- 20 million a year, for a throwaway culture dish that is looked into from above (central 70 mm clear).
- Covers a round base, loosely and at any angle. Datum: the base's axis and rim plane. The rim is 87.3 mm outside, its flat top spans radii 42.95 to 43.45 mm, and the wall below leans slightly inward.
- Air must always get in, even with the lid pushed aside; dust must not fall in.
- Mouth 1 to 3 mm wider than the base; 92.5 mm outside at most; 6 to 10.5 mm high. Free within 8 mm of lift, under 0.1 N.
- Another dish stands on top, on a ring 0.7 mm high with a crest reaching radius 42.2 mm. Keep it from sliding over 2 mm, and clear of its floor.
- Stack load 6.5 N; pinch 10 N.
- One radiation dose, -40 to +65 °C, condensed water, ethanol wipes.

Three ribs under the top rest on the rim and leave slots 0.3 mm high, about 80 mm² in all. Dust would have to climb the skirt, which overlaps the base by 6.6 mm, and turn over the rim.

The mouth is 90 mm wide. The skirt flares at 4° inside, so it centres the lid and leaves 0.9 mm a side when shut. Ribs 3.5 mm long, counting the end sunk in the skirt, still reach the rim at that offset; 2 mm ones would fall off it.

On top, a bead 0.5 mm high stops the upper dish's ring after about 1.5 mm and stays 0.2 mm below its floor. Two opposite gaps let air through.

The lid is injection moulded in medical crystal polystyrene, for clarity at low cost, with walls of 0.7 to 0.8 mm and about 6 g of mass, so it lifts with 0.06 N. The gate pip sits in a gap of the bead, on its centreline, outside the view and where the upper ring can't stand on it. The 10 N pinch at the skirt's edge needs testing.

CAD program (build123d, mm):

```python
"""Lid. Drawn lying on its top, mouth up. z = 0 is the top's outer face; the shut base's rim plane is at z = 1."""

from math import radians, tan
from build123d import *

WALL = 0.7  # floor, top and side walls
CORNER_R = 0.3  # inside corner
EDGE_R = 0.5  # outside corner
RIM_R = 0.2  # the edges that gloves, sealing film and the other half meet
CREST_R = 0.2  # ring and bead
ROOT_R = 0.2  # step, ring, bead and ribs
STEP = 0.1  # fine line round each wall, made as a step outside
GAP_ANGLE = 20  # two opposite air gaps in the ring and in the bead
GATE_D = 1  # face of the pip in one of the gaps, where the hot runner's valve gate feeds the piece
PIP_SHORT = 0.1
RIDGE_DRAFT = 10  # ring, bead, ribs and pips
LID_BORE = 90
LID_D = LID_BORE + 2 * WALL
LID_H = 7.6  # without the bead
LID_DRAFT = 4
LID_STEP_Z = 2.5
BEAD_D = 88
BEAD_W = 0.7
BEAD_H = 0.5  # lower than the ring that stands inside it in a stack
LID_PIP_AT = BEAD_D / 2
RIBS = 3
RIB_L = 3.5
RIB_W = 0.6
VENT = 0.3  # height of the ribs


def cup(diameter, height, draft, step_z):
    """A flat floor on z = 0 and a flared wall with a plain rim, rounded outside."""
    def bore(z):
        return diameter / 2 - WALL - (height - z) * tan(radians(draft))

    with BuildPart() as part:
        with BuildSketch(Plane.XZ) as section:
            Polygon((0, 0), (bore(0) + WALL, 0), (bore(step_z) + WALL, step_z), (bore(step_z) + WALL + STEP, step_z + STEP),
                    (diameter / 2, height), (bore(height), height), (bore(WALL), WALL), (0, WALL), align=None)
            for level, radius in ((-1, RIM_R), (2, ROOT_R), (1, CORNER_R), (0, EDGE_R)):
                fillet(section.vertices().group_by(Axis.Y)[level].sort_by(Axis.X)[-1], radius)
        revolve(axis=Axis.Z)
    return part.part


def with_stacking_ring(blank, diameter, width, height, pip_at):
    """Adds two round-ended arcs under a cup's floor, and the gate pip in their gap on +X."""
    with BuildPart() as part:
        add(blank)
        with BuildSketch():
            with BuildLine(mode=Mode.PRIVATE) as arc:
                CenterArc((0, 0), diameter / 2, GAP_ANGLE / 2, 180 - GAP_ANGLE)
            SlotArc(arc.edge(), width)
            mirror(about=Plane.XZ)
        extrude(amount=height, dir=(0, 0, -1), taper=RIDGE_DRAFT)
        fillet(part.edges().group_by(Axis.Z)[0], CREST_R)
        underside = part.faces().filter_by(Plane.XY).filter_by_position(Axis.Z, -0.01, 0.01)[0]
        fillet(underside.inner_wires().edges(), ROOT_R)
        pip_h = height - PIP_SHORT
        with Locations((pip_at, 0, -pip_h / 2)):
            Cone(GATE_D / 2, GATE_D / 2 + pip_h * tan(radians(RIDGE_DRAFT)), pip_h)
    return part.part


with BuildPart() as lid:
    add(with_stacking_ring(cup(LID_D, LID_H, LID_DRAFT, LID_STEP_Z), BEAD_D, BEAD_W, BEAD_H, LID_PIP_AT))
    # Lead-in at the mouth
    fillet(lid.edges().group_by(Axis.Z)[-1].sort_by(SortBy.LENGTH)[0], RIM_R)
    # Vent ribs: they run into the skirt, and hold the top off the base's rim
    with BuildSketch(Plane.XY.offset(WALL)):
        with PolarLocations((LID_BORE - RIB_L) / 2, RIBS):
            SlotOverall(RIB_L, RIB_W)
    extrude(amount=VENT, taper=RIDGE_DRAFT)
    roots = lid.edges().filter_by(Plane.XY).filter_by_position(Axis.Z, WALL - 0.01, WALL + 0.01)
    fillet(roots.filter_by(lambda edge: edge.length < RIB_L), ROOT_R)

result = lid.part
```
